Two ball bearings, 8 x 22 x 7 mm, carry the thrust of a lifting screw in a bored block, and this part keeps them from being pushed out upward. Their outer rings stand 0.2 mm proud of the block's top, while the inner ring and an M8 lock nut, 15 mm over its corners, turn on the same axis right above them. The block has M4 threads 22 mm to either side of the axis and reaches 40 mm to each side, 25 mm forward and 39 mm back; a coupling turns 11.8 mm above the bearings. A stalled drive pushes up with 500 N; the place is dusty, and 300 are needed a year.

The hole is the choice that matters. It must pass the turning nut, 15 mm over corners, and still press on a 22 mm outer ring. At 18 mm the nut has 1.5 mm all round, and the ring is held over its outer 2 mm.

The rest is a laser-cut plate of S235, 60 x 34 mm and 4 mm thick, zinc plated, with two 4.5 mm screw holes. With low screw heads it stays well under the coupling.

It is narrowest beside the hole, with 16 mm of metal. At 500 N each screw pulls with 250 N, about 15.6 mm from the ring's reaction, so the stress is 250 x 15.6/42.7, or 91 MPa. A plate of 3 mm would see 250 x 15.6/24, or 163 MPa, which is below yield, but not by enough to spare.

Because the rings stand proud, the plate touches them and not the block. The screws should be snug, not hard, or they will dish it: 0.3 N m, with thread lock. That is about 375 N a screw, more than the 250 N of a stall, and it bends the plate to 137 MPa. A 3 mm plate would reach 244 MPa, above its yield of 235.

CAD program (CadQuery, mm):

```python
"""Bearing retainer."""

import cadquery as cq

CLEAR = {3: 3.4, 4: 4.5, 5: 5.5, 6: 6.6, 8: 9, 12: 13.5}
BEARING_SHOULDER = 18
RETAINER, RETAINER_T, RETAINER_SCREW_X = (60, 34), 4, (-22, 22)  # at 3 mm thick, the screws alone would bend it past yield


retainer = (
    cq.Workplane("XY")
    .rect(*RETAINER)
    .extrude(RETAINER_T)
    .edges("|Z")
    .fillet(4)
    .faces(">Z")
    .workplane(origin=(0, 0, RETAINER_T))
    .hole(BEARING_SHOULDER)
    .pushPoints([(x, 0) for x in RETAINER_SCREW_X])
    .hole(CLEAR[4])
)

result = retainer
```
